The front axle of a test cart is a 40 mm square steel tube with 2.5 mm walls that rocks 5° each way about a lengthwise 16 mm pin at its middle; this piece houses the pin's two bushes in that tube. The bushes are 22 mm outside, go 13 mm into their bore and have flanges 3 mm thick, and the pin's two supporting plates stand 78.8 mm apart, with a 2 mm thrust washer between them too. A kerb at one wheel twists the axle about the vertical with 160 N m, outdoors, and ten are needed a year.

The kerb's twist sets the length, because the bushes take it as a couple. A boss 70 mm long puts their middles 60 mm apart: 160 / 0.06 = 2.7 kN each, or about 10 MPa on 16 × 16 mm. Kept to the tube's own 40 mm, they would stand 30 mm apart and see twice that. With two flanges and the washer, 70 mm leaves 0.8 mm of end play between the plates.

The outside is 32 mm. That leaves 5 mm of wall round the bushes and passes through the tube's front and rear walls without cutting the top and bottom ones, which carry the axle's bending. It stands out 15 mm at each side, with room for a weld all round.

It is turned from S355 bar. The 22 mm bore is reamed after welding, which would otherwise distort the fit.

The part in FreeCAD (millimetres):

```python
"""Pivot boss."""

import FreeCAD as App
import Part
from FreeCAD import Vector

LEAD_IN = 0.5
BOSS_L = 70
BUSH_D = 22
PIVOT_D = 32

outside = Part.makeCylinder(PIVOT_D / 2, BOSS_L)
inside = Part.makeCylinder(BUSH_D / 2, BOSS_L)
piece = outside.cut(inside)

# a lead-in on both ends of the shaft and the bore
rims = [e for e in piece.Edges if isinstance(e.Curve, Part.Circle)]
piece = piece.makeChamfer(LEAD_IN, rims)

result = piece
Part.show(result)
```
